Design the body that joins a servo gearhead to its machine; we need 600 a year. All distances are from the mounting shoulder, which seats on the machine with pilots of Ø148 in front and Ø125 behind, and takes twelve M5 screws from behind on Ø138. A crossed roller bearing of Ø130 × 16 has its rear face 8 mm in front, and must be greased from outside at mid-width: by four M6 plungers with 2.8 × 1 O-rings, screwed in from behind, and through M4 holes in the rim, which set screws otherwise shut. A cap closes over it 18.5 mm in front, held by twelve M4 × 20 screws, also on Ø138. A ring gear of Ø108 seats 3.5 mm behind, with sixteen M5 on Ø96 and a Ø87 nose reaching 4.5 mm forward of that seat. A motor adapter seats 11.5 mm behind, with six M5 on Ø116. The bearing brings 690 Nm of tilt and 19,000 N towards the machine; the gear brings 285 Nm. Both joints must hold grease; the cap brings the sealant cavity for its own joint.

The bearing seat, gear seat and both machine pilots must share one axis, so the housing is turned from 42CrMo4 tube and these faces are ground in one holding. It is then blackened.

The push lands on a step behind the bearing: 19,000 N on a ring from Ø118.6 to Ø129 is 9.4 MPa. A web 5.5 mm thick carries the ring gear, threaded through its full thickness. Its Ø87.6 bore clears the gear's nose by 0.3 mm all round.

The cap screws enter from the rear, between the machine's screws on the same circle. Their heads lie 0.5 mm under the shoulder, so it still seats flat. Four grease bores run forward from the shoulder and meet cross drillings from the rim into the bearing seat. At the adapter joint, a ring cavity holds sealant, and a shallow channel leads the excess to an overflow groove.

The part in CadQuery (millimetres):

```python
"""Housing. z runs toward the rear, and the mounting shoulder lies at z = 45."""

import math
import cadquery as cq

C02, C03, C05 = [("chamfer", size) for size in (0.2, 0.3, 0.5)]
R04 = ("radius", 0.4)
SLIP = 0.02  # comes off the diameter of a centring spigot
PITCH = {2.5: 0.45, 4: 0.7, 5: 0.8, 6: 1.0}  # ISO metric coarse
CLEARANCE = {2.5: 2.9, 4: 4.5, 5: 5.5, 6: 6.6}
DRILL_POINT, REAM_STOCK = 140, 0.2
BODY_D = 148
CAP_D = 147
PILOT_D = 125  # h7, the second machine pilot
SEAM_Z = 26.5
TAPER_Z = 36.5
SHOULDER_Z = 45
SPLIT_Z = 56.5
RIM_PCD, MOUNT_HOLES, MOUNT_M, MOUNT_DEPTH = 138, 12, 5, 10
CAP_SCREWS = 12
CAP_SCREW_START = 15
CAP_SCREW_M = 4
CAP_SCREW_Z = 40.5
M4_POCKET_D = 7.5
WEB_Z, WEB_BORE, WEB_CHAMFER, RACE_CLEAR_D = 43, 87.6, 1.2, 118
SEALANT_W, SEALANT_DEPTH = 0.9, 1  # ring cavity at the adapter joint
OVERFLOW_D, OVERFLOW_W, OVERFLOW_DEPTH, CHANNEL_DEPTH = 111.8, 1, 0.4, 0.1
GREASE_BORES, GREASE_PCD, GREASE_START, GREASE_STEP = 4, 137, 97.5, 45
GREASE_M, GREASE_TAP_DEPTH, GREASE_DEPTH = 6, 7.5, 15
GREASE_BORE = 4.5  # so narrow that the plunger's O-ring passes the M6 thread untouched
PORT_Z = 29.5
PORT_M = 4
PORT_TAP_DEPTH = 4.5
BEARING_OD = 130
BEARING_W = 16
BEARING_Z = 29
BEARING_REAR = BEARING_Z + BEARING_W / 2
GEAR_D = 108
GEAR_Z = 48.5
GEAR_SCREWS = 16
GEAR_SCREW_START = 11.25
GEAR_PCD = 96
GEAR_SCREW_M = 5
ADAPTER_SCREWS, ADAPTER_SCREW_START, ADAPTER_PCD, ADAPTER_SCREW_M = 6, 30, 116, 5
ADAPTER_TAP_DEPTH = 10
HOUSING_OUTSIDE = [(CAP_D, SEAM_Z, C03), (BODY_D - SLIP, TAPER_Z), (BODY_D - SLIP, SHOULDER_Z, C05),
                   (PILOT_D - SLIP, SHOULDER_Z, R04), (PILOT_D - SLIP, SPLIT_Z, C05)]
HOUSING_FRONT_BORE = [(BEARING_OD, SEAM_Z, C05), (BEARING_OD, BEARING_REAR, R04), (RACE_CLEAR_D, BEARING_REAR, C03),
                      (RACE_CLEAR_D, WEB_Z, R04), (WEB_BORE, WEB_Z, ("chamfer", WEB_CHAMFER))]
HOUSING_REAR_BORE = [(WEB_BORE, GEAR_Z, C05), (GEAR_D, GEAR_Z, R04), (GEAR_D, SPLIT_Z - SEALANT_DEPTH, C03),
                     (GEAR_D + 2 * SEALANT_W, SPLIT_Z - SEALANT_DEPTH, R04), (GEAR_D + 2 * SEALANT_W, SPLIT_Z)]


def section(outside, inside):
    """The half section of a turned piece, from its outer and inner outline."""
    corners = [*outside, *reversed(inside)]
    points = [(d / 2, z) for d, z, *_ in corners]
    half = cq.Sketch().polygon([*points, points[0]])
    for d, z, (kind, size) in [corner for corner in corners if len(corner) == 3]:
        half.vertices(cq.selectors.NearestToPointSelector((d / 2, z, 0)))
        half = half.chamfer(size) if kind == "chamfer" else half.fillet(size)
        half.reset()
    return half


def ring(bore, d, z0, z1):
    """A plain ring."""
    return cq.Workplane("XY", origin=(0, 0, z0)).circle(d / 2).circle(bore / 2).extrude(z1 - z0)


def spaced(count, start=0):
    return [start + 360 * k / count for k in range(count)]


def on_circle(pcd, angles):
    return [(pcd / 2 * math.cos(math.radians(a)), pcd / 2 * math.sin(math.radians(a))) for a in angles]


def drill_depth(m, tap_depth):
    """A blind tapped hole is drilled 1.6 pitches deeper than its thread."""
    return round(tap_depth + 1.6 * PITCH[m], 1)


def plain_hole(d, depth):
    """A flat-bottomed hole from z = 0 down, as a body to take away."""
    return cq.Workplane("XY").circle(d / 2).extrude(-depth)


def drilled_hole(d, depth):
    """The same with a drill's point below it."""
    tip = d / 2 / math.tan(math.radians(DRILL_POINT / 2))
    return (
        cq.Workplane("XZ")
        .polyline([(0, 0), (d / 2, 0), (d / 2, -depth), (0, -depth - tip)])
        .close()
        .revolve(360, (0, 0, 0), (0, 1, 0))
    )


def tapped_hole(m, depth):
    return plain_hole(m, depth).union(drilled_hole(m - PITCH[m], drill_depth(m, depth)))


def reamed_hole(d, depth):
    """A blind reamed hole with its lead-in, drilled 1 deeper than it is reamed."""
    return (
        cq.Workplane("XZ")
        .polyline([(0, 0), (d / 2 + C03[1], 0), (d / 2, -C03[1]), (d / 2, -depth), (0, -depth)])
        .close()
        .revolve(360, (0, 0, 0), (0, 1, 0))
        .union(drilled_hole(d - REAM_STOCK, depth + 1))
    )


def from_rear(hole, z, places):
    """Copies of a hole's body that start at height z."""
    body = hole.val()
    return (
        cq.Workplane("XY", origin=(0, 0, z))
        .pushPoints(places)
        .eachpoint(lambda loc: body.moved(loc), useLocalCoordinates=True)
    )


MOUNT_PLACES = on_circle(RIM_PCD, spaced(MOUNT_HOLES))
CAP_SCREW_PLACES = on_circle(RIM_PCD, spaced(CAP_SCREWS, CAP_SCREW_START))
GREASE_ANGLES = [GREASE_START + GREASE_STEP * k for k in range(GREASE_BORES)]
GREASE_PLACES = on_circle(GREASE_PCD, GREASE_ANGLES)
GEAR_SCREW_PLACES = on_circle(GEAR_PCD, spaced(GEAR_SCREWS, GEAR_SCREW_START))
ADAPTER_SCREW_PLACES = on_circle(ADAPTER_PCD, spaced(ADAPTER_SCREWS, ADAPTER_SCREW_START))

housing = (
    cq.Workplane("XZ")
    .placeSketch(section(HOUSING_OUTSIDE, HOUSING_FRONT_BORE + HOUSING_REAR_BORE))
    .revolve(360, (0, 0, 0), (0, 1, 0))
    # the sealant's excess runs through a shallow channel into an overflow groove
    .cut(ring(GEAR_D, OVERFLOW_D, SPLIT_Z - CHANNEL_DEPTH, SPLIT_Z))
    .cut(ring(OVERFLOW_D - OVERFLOW_W, OVERFLOW_D + OVERFLOW_W, SPLIT_Z - OVERFLOW_DEPTH, SPLIT_Z))
    .cut(from_rear(tapped_hole(MOUNT_M, MOUNT_DEPTH), SHOULDER_Z, MOUNT_PLACES))
    .cut(from_rear(plain_hole(M4_POCKET_D, SHOULDER_Z - CAP_SCREW_Z), SHOULDER_Z, CAP_SCREW_PLACES))
    .copyWorkplane(cq.Workplane("XY", origin=(0, 0, CAP_SCREW_Z)))
    .pushPoints(CAP_SCREW_PLACES)
    .cskHole(CLEARANCE[CAP_SCREW_M], CLEARANCE[CAP_SCREW_M] + 2 * C02[1], 90)
    .cut(from_rear(plain_hole(GEAR_SCREW_M, GEAR_Z - WEB_Z), GEAR_Z, GEAR_SCREW_PLACES))
    .cut(from_rear(tapped_hole(ADAPTER_SCREW_M, ADAPTER_TAP_DEPTH), SPLIT_Z, ADAPTER_SCREW_PLACES))
    # grease bores, and the ports that lead across them into the bearing seat
    .cut(from_rear(tapped_hole(GREASE_M, GREASE_TAP_DEPTH), SHOULDER_Z, GREASE_PLACES))
    .cut(from_rear(reamed_hole(GREASE_BORE, GREASE_DEPTH), SHOULDER_Z, GREASE_PLACES))
)
port = (
    plain_hole(PORT_M, PORT_TAP_DEPTH)
    .union(plain_hole(PORT_M - PITCH[PORT_M], (BODY_D - RACE_CLEAR_D) / 2))
    .rotate((0, 0, 0), (0, 1, 0), 90)
    .translate((BODY_D / 2, 0, PORT_Z))
)
for angle in GREASE_ANGLES:
    housing = housing.cut(port.rotate((0, 0, 0), (0, 0, 1), angle))

result = housing
```
